- Base for the servo drives and switchgear of a battery cart, wired on the bench and then slid in from the side.
- Datum: the cart's centre, x along, y towards this side.
- Rests on two cross tubes at x = ±210 mm, with M6 threads at y = 243 and 590.
- Carries two drives of 170 × 110 mm, two of 170 × 76 mm and twelve switchgear units from 84 × 24 to 240 × 66 mm, about 8 kg in all, on M5 screws. The drives shed heat through their feet.
- A service panel, 380 mm wide, stands at y = 618, with M5 screws at (±175, 578).
- Way in: 800 mm between frame posts. Battery clamps end at y = 220; the side frame starts at y = 653.
- Steered motors sweep a 298 mm radius about (±600, 0) at this height.
- Once fitted, nobody can reach underneath.
- 40 a year.

No access from below means no nuts, so the plate itself must hold the threads. At 8 mm thick it gives M5 a grip of 1.6 diameters. Aluminium 5052 also spreads the drives' heat, which thin steel would do poorly, and it needs no paint under their feet.

It measures 750 × 392 mm. That leaves 25 mm each side on the way in between the posts, 8 mm to the battery clamps and 33 mm to the side frame. The two corners next to the battery are cut off by 25 mm, which leaves 40 mm to the motors' sweep.

All the devices fit on one level. They and the panel need 42 threaded M5 holes. Laser cutting places them together with the outline, and only tapping remains. Four 6.6 mm holes take the M6 screws into the tubes.

The part in FreeCAD (millimetres):

```python
"""Power plate."""

import FreeCAD as App
import Part
from FreeCAD import Vector

CLEARANCE = {3: 3.4, 4: 4.5, 5: 5.5, 6: 6.6, 8: 9, 10: 11, 12: 13.5, 16: 17.5}
BEARER_X = 210
POWER_X, POWER_Y, POWER_T, POWER_SCREW_Y = 375, (228, 620), 8, (243, 590)
SERVO_X, TRACTION_SERVO_Y, STEERING_SERVO_Y = 275, 315, 417
TRACTION_SERVO, STEERING_SERVO = (170, 110, 55), (170, 76, 45)
SWITCHGEAR = {  # length, width and height of its cover, and where each stands
    "Bus bar": ((240, 34, 44), [(0, 270)]), "Brake terminal": ((140, 24, 40), [(0, 315)]), "Branch fuses": ((240, 66, 44), [(0, 378)]),
    "Precharge resistor": ((110, 24, 30), [(-45, 432)]), "Chopper": ((130, 40, 44), [(115, 440)]),
    "Fuse": ((134, 36, 46), [(125, 490)]), "Contactor": ((88, 44, 104), [(-135, 490), (-30, 490), (290, 490)]),
    "Control fuse": ((84, 24, 42), [(-260, 490)]), "Charge fuse": ((84, 24, 42), [(290, 590)]), "Standby battery": ((140, 70, 76), [(-298, 575)]),
}
PANEL_FOOT = 55
PANEL_SCREW_X = (-175, 175)
PANEL_Y = POWER_Y[1] - 2
SIDES = (-1, 1)


def corners(size):
    return [(i * size[0] / 2, j * size[1] / 2) for i in SIDES for j in SIDES]


def holes(points, d, depth):
    return [Part.makeCylinder(d / 2, depth, Vector(x, y, 0)) for x, y in points]


def outline(points):
    points = [Vector(x, y, 0) for x, y in points]
    return Part.Face(Part.makePolygon(points + points[:1]))


POWER_SCREWS = [(side * BEARER_X, y) for side in SIDES for y in POWER_SCREW_Y]
PANEL_SCREWS = [(x, PANEL_Y - PANEL_FOOT + 15) for x in PANEL_SCREW_X]
FOOT_L = 14
GEAR_FEET = {  # the screw holes of what stands on the power plate
    "Traction drive": corners((TRACTION_SERVO[0] - FOOT_L, TRACTION_SERVO[1] - 30)), "Steering drive": corners((STEERING_SERVO[0] - FOOT_L, STEERING_SERVO[1] - 30)),
    **{name: [(side * (size[0] - FOOT_L) / 2, 0) for side in SIDES] for name, (size, _) in SWITCHGEAR.items()},
}
GEAR_PLACES = {
    "Traction drive": [(side * SERVO_X, TRACTION_SERVO_Y) for side in (1, -1)],
    "Steering drive": [(side * SERVO_X, STEERING_SERVO_Y) for side in (1, -1)],
    **{name: places for name, (_, places) in SWITCHGEAR.items()},
}
GEAR_SCREWS = [(x + foot[0], y + foot[1]) for name, feet in GEAR_FEET.items() for x, y in GEAR_PLACES[name] for foot in feet]

near, far = POWER_Y
half = [(POWER_X - 25, near), (POWER_X, near + 25), (POWER_X, far)]
plate = outline(half + [(-x, y) for x, y in half[::-1]]).extrude(Vector(0, 0, POWER_T))
plate = plate.makeFillet(6, [e for e in plate.Edges if e.BoundBox.ZLength > POWER_T / 2])
plate = plate.cut(holes(POWER_SCREWS, CLEARANCE[6], POWER_T) + holes(GEAR_SCREWS + PANEL_SCREWS, 5, POWER_T))

result = plate
Part.show(result)
```
